- One blade of a Y-shaped pair that cuts grass and brush on a mower's rotor. The pair swings freely on one pin, back to back.
- The pin's bush is 18 mm across, 85 mm from the rotor's axis. Two lugs leave 12 mm between them for both blades.
- Pins follow each other every 58 mm along the rotor, and the pairs must leave no uncut strip.
- 2,890 rpm, in either direction.
- The head's shell is 200 mm from the rotor's axis.
- Soil, stones and wire. Blades are changed in the field, and must wear before the bush does.
- 7,200 a year, plus spares.

Soil wears the edge and stones try to break it, which calls for a hard plate that still bends: 450 HB wear steel, 5 mm thick. Two blades fill 10 of the 12 mm between the lugs and swing freely.

Each is laser-cut 40 mm wide and bent by 35 degrees, 52 mm from its hole. The 44 mm foot then reaches about 30 mm to its side. A pair covers 61 mm, just over the 58 mm pitch. The tip runs at a radius of 176 mm, 24 mm inside the shell, at 53 m/s.

The blade weighs about 0.15 kg and pulls with 1.7 kN. Beside the 18.6 mm hole, 21.4 x 5 mm of steel carry that at 16 MPa. The foot also bends the shank: its share of the pull, 0.82 kN, acts 13 mm off the shank's middle, and these 10.7 N m add up to 120 MPa beside the hole. That makes 136 MPa at most, and the steel yields at over 1,000.

Both long edges of the foot are ground at 30 degrees, because the rotor runs either way. A 0.5 mm land keeps them from chipping.

The model, in build123d:

```python
"""Flail."""

import math
from build123d import *

Z = Vector(0, 0, 1)
SIDES = {"right": -1, "left": 1}
FLAIL_T, FLAIL_WIDE, FLAIL_SHANK, FLAIL_FOOT, FLAIL_BEND, FLAIL_BEVEL, FLAIL_LAND = 5, 40, 52, 44, 35, 30, 0.5
FLAIL_BUSH = 18


def across(y=0):
    """The plane of a side view, x and z; it faces right."""
    return Plane.XZ.offset(-y)


def along(x=0):
    """The plane of a front view, y and z."""
    return Plane.YZ.offset(x)


def polar(centre, r, degrees):
    return centre[0] + r * math.cos(math.radians(degrees)), centre[1] + r * math.sin(math.radians(degrees))


def outline(points, r=0):
    """A polygon whose corners have the radius r, or their own as a third number."""
    corners, stretches = [Vector(*p[:2]) for p in points], []
    for k, corner in enumerate(corners):
        radius = points[k][2] if len(points[k]) > 2 else r
        back, on = (corners[k - 1] - corner).normalized(), (corners[(k + 1) % len(corners)] - corner).normalized()
        half = math.radians(back.get_angle(on)) / 2
        reach, rise = radius / math.tan(half), radius / math.sin(half) - radius
        stretches.append([corner + back * reach, corner + (back + on).normalized() * rise, corner + on * reach] if reach > 0.01 else [corner])
    with BuildSketch() as sketch:
        with BuildLine():
            for last, this in zip([stretches[-1], *stretches], stretches):
                Line(last[-1], this[0])
                if len(this) > 1:
                    ThreePointArc(*this)
        make_face()
    return sketch.sketch


def rectangle(x0, x1, y0, y1, r=0):
    return outline([(x0, y0), (x1, y0), (x1, y1), (x0, y1)], r)


def discs(d, *spots):
    with BuildSketch() as sketch:
        with Locations(*(spots or [(0, 0)])):
            Circle(d / 2)
    return sketch.sketch


def beside(points, t, r=0):
    """Both faces of a sheet of thickness t that lies to the left of a line and is bent at its corners, to the inside radius r or their own."""
    line = [Vector(*p[:2]) for p in points]
    ways = [(b - a).normalized() for a, b in zip(line, line[1:])]
    near, far = [], []
    for point, given, before, after in zip(line, points, [ways[0], *ways], [*ways, ways[-1]]):
        other = point + Z.cross(before + after) * (t / (1 + before.dot(after)))
        radius, turn = given[2] if len(given) > 2 else r, before.cross(after).Z
        near.append((point.X, point.Y, radius + t * (turn > 0) if abs(turn) > 1e-9 else 0))
        far.append((other.X, other.Y, radius + t * (turn < 0) if abs(turn) > 1e-9 else 0))
    return near, far


def folded(points, t, r):
    near, far = beside(points, t, r)
    return outline(near + far[::-1])


def drill(plane, d, spots, deep=60):
    """Holes that reach so deep to both sides of a plane."""
    extrude(plane * discs(d, *spots), deep, both=True, mode=Mode.SUBTRACT)


def flail_blank():
    """One blade of a Y flail: its foot lies flat along x, and the shank slopes down behind it. The origin lies at the bend, not on the pin; FLAIL_EYE is the place of the pin's hole."""
    rear = polar((0, 0), FLAIL_SHANK + FLAIL_WIDE / 2 - 2, 180 + FLAIL_BEND)
    with BuildPart() as flail:
        extrude(across() * folded([rear, (0, 0), (FLAIL_FOOT, 0)], FLAIL_T, 13), FLAIL_WIDE / 2, both=True)
        shank = Plane(FLAIL_EYE)
        drill(shank, FLAIL_BUSH + 0.6, [(0, 0)], 8)
        extrude(shank * (rectangle(-30, 0, -30, 30) - outline([(2 - FLAIL_WIDE / 2, -FLAIL_WIDE / 2, 16), (5, -FLAIL_WIDE / 2), (5, FLAIL_WIDE / 2), (2 - FLAIL_WIDE / 2, FLAIL_WIDE / 2, 16)])), 8, both=True, mode=Mode.SUBTRACT)
    return flail.part


FLAIL_EYE = Rot(0, -FLAIL_BEND, 0) * Pos(-FLAIL_SHANK, 0, 0)

with BuildPart() as flail:
    add(flail_blank())
    for side in SIDES.values():  # both edges cut, as the rotor runs either way
        run = FLAIL_T / math.tan(math.radians(FLAIL_BEVEL))
        edge = side * FLAIL_WIDE / 2
        extrude(along(-20) * outline([(edge, FLAIL_LAND), (edge - side * run, FLAIL_LAND + FLAIL_T), (edge, FLAIL_LAND + FLAIL_T)]), FLAIL_FOOT + 25, mode=Mode.SUBTRACT)

result = flail.part
```
